A lead screw in a vacuum stage turns in two angular contact bearings, 6 x 13 x 3.5 mm, mounted back to back in a 13 mm bore. This part keeps their outer rings apart. A second ring of 8.2 mm outside diameter does the same for the inner rings and turns with the screw. The difference between the two widths sets the bearings' preload, about 0.01 mm.

Because the bearings stand back to back, the screw's thrust passes through this part in either direction: 100 N in use, 800 N if the motor stalls against a stop. The pair with its spacers may take up to 9 mm along the bore, whose depth will follow your width. The stage is baked at 150 °C. 180 are needed a year.

Width matters far more than diameter here, since hundredths of a millimetre decide the preload. I turn a plain ring from stainless steel 304 bar, part it off a little long and grind the parted face. Its width is then suited to that of the inner ring.

A width of 1 mm keeps the pair to 8 mm. The outside is 12.9 mm, so the ring drops into the 13 mm bore without locating anything. The bore is 11 mm, which leaves 1.4 mm all round to the turning ring inside.

The outer edges are broken by 0.1 mm so that no burr there holds the bearings apart. That leaves a face from 11 to 12.7 mm in diameter, or 31.6 mm². A stall puts 800 / 31.6 = 25 MPa on it, which is little for this steel.

The part in build123d (millimetres):

```python
"""Bearing spacer."""

from build123d import *

LEAD_IN = 0.3
BEARING_D = 13
SPACER_T = 1
SHOULDER_D = 11.5


def turned(profile):
    """Revolves an outline of (diameter, z) about z."""
    with BuildSketch(Plane.XZ) as section:
        Polygon(*[(d / 2, z) for d, z in profile], align=None)
    revolve(section.sketch, Axis.Z)


def sleeve(outer, bore, length, edge=LEAD_IN):
    return [(bore, 0), (outer - 2 * edge, 0), (outer, edge), (outer, length - edge), (outer - 2 * edge, length), (bore, length)]


BEARING_SPACER = sleeve(BEARING_D - 0.1, SHOULDER_D - 0.5, SPACER_T, 0.1)

with BuildPart() as spacer:
    turned(BEARING_SPACER)

result = spacer.part
```
